Design the magnet body of a spring-applied holding brake, 3,000 a year. When its coil is live it pulls a steel armature 0.3 mm to its face against 500 N of springs.

Datum: the aluminium bracket that it is screwed to, z = 0. The bracket has a 90 mm locating ring, 2.5 high, M5 threads on radius 40 at 0, 120 and 240 degrees, and a 5.5 mm lead hole on radius 32.5 at 165 degrees. The pole face must lie at z = 22. An 18 mm shaft turns through the middle.

The coil is a ring, 44.4 to 69.6 mm in diameter and 15 long, potted in. The six springs are 7 mm across and press 83 N each at a length of 14.3 mm with the armature away. The armature is a ring of 34 to 94 mm. The three screws also hold the brake's fixed plate and pass on up to 8 N m. Keep within 100 mm across; the room is dry.

The body is the magnet's iron, so it is mild steel, turned from bar from both sides and zinc-plated.

A ring groove from 44 to 70 mm, 16 deep, takes the coil and its potting. It leaves a 6 mm floor, through which the flux passes an area of π × 44 × 6 = 830 mm². The inner pole's part that faces the armature has about 610 mm², so the floor is not the bottleneck.

The outer pole is wide enough to hold the rest on one circle of 40 mm radius: three 5.5 mm screw holes and, between them, six spring pockets of 7.3 mm. The pockets are 14 mm deep, which with the 0.3 mm gap gives the springs their 14.3 mm. At the thinnest place 1.35 mm of steel stays between a pocket and the coil.

The foot is 89.95 mm across for 3 mm, to drop into the bracket's ring. The 25 mm bore clears the shaft by 3.5 mm. A 4.5 mm hole leads the wires from the coil's floor into the bracket's hole.

The part in build123d (millimetres):

```python
"""Brake body."""

import math
from functools import cache
from build123d import *

LEAD_R = 32.5
LEAD_ANGLE = 165
BRAKE_D, BRAKE_BORE, BRAKE_L, BRAKE_PILOT_H = 90, 25, 22, 2.5
COIL_IN, COIL_OUT, COIL_DEPTH, BRAKE_LEAD_HOLE = 44, 70, 16, 4.5
BRAKE_R, BRAKE_SCREW_ANGLES, BRAKE_SPRING_ANGLES = 40, (0, 120, 240), (30, 90, 150, 210, 270, 330)
SPRING_POCKET = 7.3
SPRING_DEPTH = 14
CLEAR = {3: 3.4, 4: 4.5, 5: 5.5, 6: 6.6}
UP = (Align.CENTER, Align.CENTER, Align.MIN)
DOWN = (Align.CENTER, Align.CENTER, Align.MAX)


def polar(r, degrees):
    return r * math.cos(math.radians(degrees)), r * math.sin(math.radians(degrees))


def around(r, angles):
    return [polar(r, a) for a in angles]


BRAKE_SCREWS = around(BRAKE_R, BRAKE_SCREW_ANGLES)
BRAKE_SPRINGS = around(BRAKE_R, BRAKE_SPRING_ANGLES)


def section(*points, rounds=()):
    """A half section (radius, z) to revolve; rounds: (radius of the fillet, corners)."""
    with BuildSketch(Plane.XZ, mode=Mode.PRIVATE) as s:
        Polygon(*points, align=None)
        for radius, corners in rounds:
            fillet([v for v in s.vertices() if any(math.dist((v.X, v.Y), points[k]) < 0.001 for k in corners)], radius)
    return s.sketch


def ring(outer, inner, low, high, out_edge=0, in_edge=0):
    """The half section of a ring, with its edges chamfered."""
    r, q = outer / 2, inner / 2
    points = [(q + in_edge, low), (r - out_edge, low), (r, low + out_edge), (r, high - out_edge), (r - out_edge, high), (q + in_edge, high), (q, high - in_edge), (q, low + in_edge)]
    return section(*[p for k, p in enumerate(points) if p != points[k - 1]])


BRAKE_SEAT_D, BRAKE_SEAT_L, BRAKE_BODY_D = BRAKE_D - 0.05, BRAKE_PILOT_H + 0.5, BRAKE_D + 1


@cache
def make_brake_body():
    with BuildPart() as p:
        seat, r = BRAKE_SEAT_D / 2, BRAKE_BODY_D / 2
        revolve(section((BRAKE_BORE / 2, 0), (seat - 0.4, 0), (seat, 0.4), (seat, BRAKE_SEAT_L), (r, BRAKE_SEAT_L + 0.5), (r, BRAKE_L - 0.4), (r - 0.4, BRAKE_L), (BRAKE_BORE / 2, BRAKE_L)), Axis.Z)
        revolve(ring(COIL_OUT, COIL_IN, BRAKE_L - COIL_DEPTH, BRAKE_L), Axis.Z, mode=Mode.SUBTRACT)
        with Locations(*BRAKE_SCREWS):
            Cylinder(CLEAR[5] / 2, BRAKE_L, align=UP, mode=Mode.SUBTRACT)
        with Locations(*[(x, y, BRAKE_L) for x, y in BRAKE_SPRINGS]):
            Cylinder(SPRING_POCKET / 2, SPRING_DEPTH, align=DOWN, mode=Mode.SUBTRACT)
        with Locations(polar(LEAD_R, LEAD_ANGLE)):
            Cylinder(BRAKE_LEAD_HOLE / 2, BRAKE_L, align=UP, mode=Mode.SUBTRACT)
    return p.part


result = make_brake_body()
```
